When the robot backs onto its charger, two brass contacts at its rear meet the dock. Design the piece that holds them and insulates them from the steel chassis.

It hangs under a flat steel plate with two M4 threads 24 mm apart; take the midpoint between them, on the plate's underside, as the origin. The contacts point rearward, 60 mm apart and 10 mm below the plate. Each is 14 mm across, and is clamped to its cable terminal through a brass sleeve 8 mm in diameter and 18 mm long, centred on the screw line. The supply is 48 V. The drives can push with 242 N at their peak, and all of that may land on one contact. The outer shell's inside is a circle of radius 233 mm about a point 219 mm ahead of the screw line. Mop water splashes here. We need 300 a year.

At 48 V near a wet floor the holder must insulate and take up little water, and acetal does both. It also saws, mills and drills cleanly, so a length of bar with one milled face and four holes is the whole part, and no tool is needed for 300 a year.

The block is 84 x 17.7 x 20 mm. Contact, sleeve and terminal must clamp metal on metal, or the plastic creeps and loosens them. A depth of 18 mm would only equal the sleeve's length, and a block 0.1 mm over size would take the clamping itself. So the depth is 17.7 ± 0.1 mm, with a face milled to suit, and an 18 mm sleeve stands 0.2 to 0.4 mm proud in all. The sleeve holes are 8.3 mm, a loose fit on 8. With their centres 10 mm below the plate, 10 - 4.15 = 5.8 mm of acetal stays between sleeve and steel. The shortest way from brass to steel is at the rear face, from the contact's edge up to the plate: 10 - 7 = 3 mm. Damp dirt at 48 V calls for under 2 mm, so that is enough, though a clinging drop can bridge it and leak a little current until it dries. The two upright 4.5 mm holes for the M4 screws lie between the contacts, each 18 mm from the nearer sleeve's axis. A push of 242 N on one contact loads the nearer screw sideways with 242 x 42 / 24 = 424 N. It also acts 10 mm below the plate and tips the block about its front edge, about 9 mm from the screws, which pulls on them with 242 x 10 / 9, some 270 N. Even if the nearer screw takes all of that, it bears some 500 N in all, little for an M4.

The model, in build123d:

```python
"""Contact block. The origin is its middle, 10 mm below the plate's underside; Z is up."""

from build123d import *

CLEAR = {3: 3.4, 4: 4.5, 5: 5.5, 6: 6.6, 8: 9}  # ISO 273 medium
CONTACT_BLOCK = (84, 17.7, 20)  # depth ± 0.1, so that the 18 mm sleeves stand proud
CONTACT_X = 30
CONTACT_SCREW_X = 12
CONTACT_SLEEVE_HOLE = 8.3

with BuildPart() as block:
    Box(*CONTACT_BLOCK)
    with Locations((-CONTACT_SCREW_X, 0), (CONTACT_SCREW_X, 0)):
        Hole(CLEAR[4] / 2)
    with Locations(*[Pos(x, 0) * Rot(90, 0, 0) for x in (-CONTACT_X, CONTACT_X)]):
        Hole(CONTACT_SLEEVE_HOLE / 2)

result = block.part
```
